The sheet-metal shell of a warehouse cart is screwed down at eight points. Four of them lie out near its sides, where the frame doesn't reach, and need a support. Dimensions run outward from the cart's centreline and along the cart from its mid-length.

- A frame beam ends 204 mm out. Its upright face, 160 mm from mid-length, is free for joining from 170 mm outward.
- The shell's floor, 1.5 mm thick, lies on top of this part and begins 130 mm from mid-length.
- One M5 x 8 screw with a 1.2 mm washer goes in from above, 228 out and 145 from mid-length.
- If the cart drives against a post, one support may take the whole thrust of 1.16 kN, level and lengthwise.
- The shell's side wall is at 258 out.
- Needed: 800 a year, for four corners.

A flat finger of 6 mm S235, laser-cut, is enough. It is 75 mm long and 30 mm wide, which fills the strip between the beam's face and the edge of the shell's floor, so the floor rests on it right up to that edge.

It overlaps the beam by 34 mm for the weld and ends 245 mm out, 13 mm short of the shell's side. The screw sits 24 mm beyond the beam's end. The full thrust there gives 28 N m across the plate's wide direction, with 900 mm³ of section: 31 MPa.

After washer and sheet, 5.3 mm of the screw is left, and the 6 mm plate holds it in a plain tapped hole with no nut. The thread is cut after welding. The outline is the same either way up, so one piece serves all four corners.

The part in OpenSCAD (millimetres):

```openscad
// Shell seat. Reaches out from a frame beam under the shell's floor; its origin is on the screw's axis at half the plate's thickness, and x points outward

$fn = 96;

SEAT_SCREW_X = 228;
PLATE_T = 6;
SEAT_X = [170, 245];
SEAT_W = 30;

x0 = SEAT_X[0] - SEAT_SCREW_X;
x1 = SEAT_X[1] - SEAT_SCREW_X;
half = SEAT_W / 2;
inner_r = 2;
outer_r = 6;
screw_d = 5;
eps = 0.01;

module outline() {
    hull()
        for (side = [-1, 1]) {
            translate([x0 + inner_r, side * (half - inner_r)]) circle(r = inner_r);
            translate([x1 - outer_r, side * (half - outer_r)]) circle(r = outer_r);
        }
}

module seat() {
    difference() {
        linear_extrude(height = PLATE_T, center = true) outline();
        cylinder(d = screw_d, h = PLATE_T + 2 * eps, center = true);
    }
}

seat();
```
